Diamond is grown on a 100 mm wafer, 0.525 mm thick, in a hydrogen and methane plasma. This part carries the wafer on a water-cooled copper stage, and is the only thing that touches it.

- The stage's top is a flat spigot of 104 mm diameter, 2 mm high, on a shoulder of 110 mm. Datum: the spigot's face.
- The growing face lies 8 mm above the datum.
- 5 kW flows from the wafer into the stage, whose water is at 25 °C. The wafer should then be at 800 °C or more, and as hot at its rim as in its middle.
- Hydrogen fills any gap; take 0.32 W/m·K.
- A ring of 122 mm inside diameter surrounds it without touching. Under this ring lies a bore of 111 mm, into which the stage sinks by up to 30 mm; contact rings in it leave 109 mm free.
- No sharp outer edge at the top, which would draw the plasma; no trapped gas.
- Lifted off by hand when cold
- 100 a year

Lying flat on cold copper, the wafer would never get hot. The holder therefore stands on three small feet, and the hydrogen under it sets the temperature. The gap is 0.35 mm under the middle, and 1 mm in a groove that runs from 70 mm diameter out to the skirt. Over the whole underside this gap passes about 5.0 W/K, and the skirt passes another 1.1 W/K through its inner side and its lower edge. The feet are solid metal on copper and add up to 0.8 W/K, depending on how well they touch. So 5 kW raises the holder by 725 to 820 K. With some 80 K more across stage and holder, the wafer reaches about 830 to 925 °C. That remains to be tested. A groove that ended at 90 mm, with feet 7 mm long outside it, would pass 7.4 to 9.4 W/K in all and leave the wafer at 640 to 780 °C, 20 to 160 K short. The feet therefore stand in the groove, 1 mm high and only 2.5 mm long.

Molybdenum stands the heat and the hydrogen, and 6.4 to 7 mm of it spreads the heat under the wafer. It is turned from a sintered disc.

The rim would run cooler than the middle, for skirt and feet draw their heat there. The groove holds the heat back. Outside 70 mm diameter the wafer brings 2.55 kW, which gas, skirt and feet carry off at 2.6 to 3.4 W/K; inside, 2.45 kW meet 3.5 W/K. Left to themselves, the outer part would be 750 to 980 K hotter than the stage, and the inner part 700 K. The molybdenum, at some 110 W/m·K, evens out most of this, and the skirt cools the outermost edge, so rim and middle should come within some 30 K of each other; this too remains to be tested. With a groove that ended at 90 mm and the longer feet, the rim would stay some 40 to 100 K cooler than the middle. A 2 mm slot leads from the groove to the outside, so no gas is trapped.

The outside is 108 mm. A thin skirt reaches 1.5 mm down over the spigot, with 0.4 mm of play, and centres the holder. The pocket is 100.6 mm wide and 0.6 mm deep, so the wafer lies just below the rim, which is rounded to 2.5 mm.

The model, in OpenSCAD:

```openscad
// Holder.

$fn = 360;

HOLDER_TOP = 1140;  // the rim's height over the floor
STAGE_TOP = 1132;
STAGE_SPIGOT = 104;
WAFER_POCKET = [100.6, 0.6];
HOLDER_GROOVE = [STAGE_SPIGOT + 0.4, 70, 1];  // runs out to the skirt
HOLDER_VENT = 2;
HOLDER_D = 108;
HOLDER_GAP = 0.35;  // under the middle
HOLDER_FEET = [60, 180, 300];  // the feet's angles
HOLDER_FOOT_W = 2;
HOLDER_BAY = 112;  // degrees of each cut between two feet, without its round ends
HOLDER_BAYS = [for (a = HOLDER_FEET) a + (360 / len(HOLDER_FEET) - HOLDER_BAY) / 2];
HOLDER_SKIRT = 1.5;
HOLDER_FILLET = 2.5;

top = HOLDER_TOP - STAGE_TOP;
feet = 92;  // diameter of the circle they stand on
eps = 0.01;

function arc(r, start, end, steps) =
    [for (i = [0 : steps]) let (a = start + (end - start) * i / steps) r * [cos(a), sin(a)]];

module disc(d, z0, z1) {
    translate([0, 0, z0])
        cylinder(d = d, h = z1 - z0);
}

module ring(d, inside, z0, z1) {
    difference() {
        disc(d, z0, z1);
        disc(inside, z0 - eps, z1 + eps);
    }
}

// A slot of width w along an arc of radius r, with round ends
module slot_arc(r, start, size, w) {
    polygon(concat(
        arc(r + w / 2, start, start + size, size),
        arc(r - w / 2, start + size, start, size)
    ));
    for (a = [start, start + size])
        rotate(a)
            translate([r, 0])
                circle(d = w);
}

module blank() {
    rotate_extrude()
        polygon(concat(
            [[0, -HOLDER_SKIRT], [HOLDER_D / 2, -HOLDER_SKIRT]],
            [for (p = arc(HOLDER_FILLET, 0, 90, 24))
                p + [HOLDER_D / 2 - HOLDER_FILLET, top - HOLDER_FILLET]],
            [[0, top]]
        ));
}

module holder_feet() {
    linear_extrude(HOLDER_GROOVE[2] + eps)  // they stand in the groove
        difference() {
            circle(d = feet + HOLDER_FOOT_W);
            circle(d = feet - HOLDER_FOOT_W);
            for (start = HOLDER_BAYS)
                slot_arc(feet / 2, start, HOLDER_BAY, 2 * HOLDER_FOOT_W);
        }
}

difference() {
    union() {
        difference() {
            blank();
            disc(WAFER_POCKET[0], top - WAFER_POCKET[1], top + eps);
            disc(STAGE_SPIGOT + 0.4, -HOLDER_SKIRT - eps, HOLDER_GAP);

            // holds heat back near the wafer's rim
            ring(HOLDER_GROOVE[0], HOLDER_GROOVE[1], -eps, HOLDER_GROOVE[2]);
        }
        holder_feet();
    }

    // vent
    translate([(HOLDER_GROOVE[0] + HOLDER_GROOVE[1]) / 4, -HOLDER_VENT / 2, -HOLDER_SKIRT - eps])
        cube([HOLDER_D / 2, HOLDER_VENT, HOLDER_GROOVE[2] + HOLDER_SKIRT + eps]);
}
```
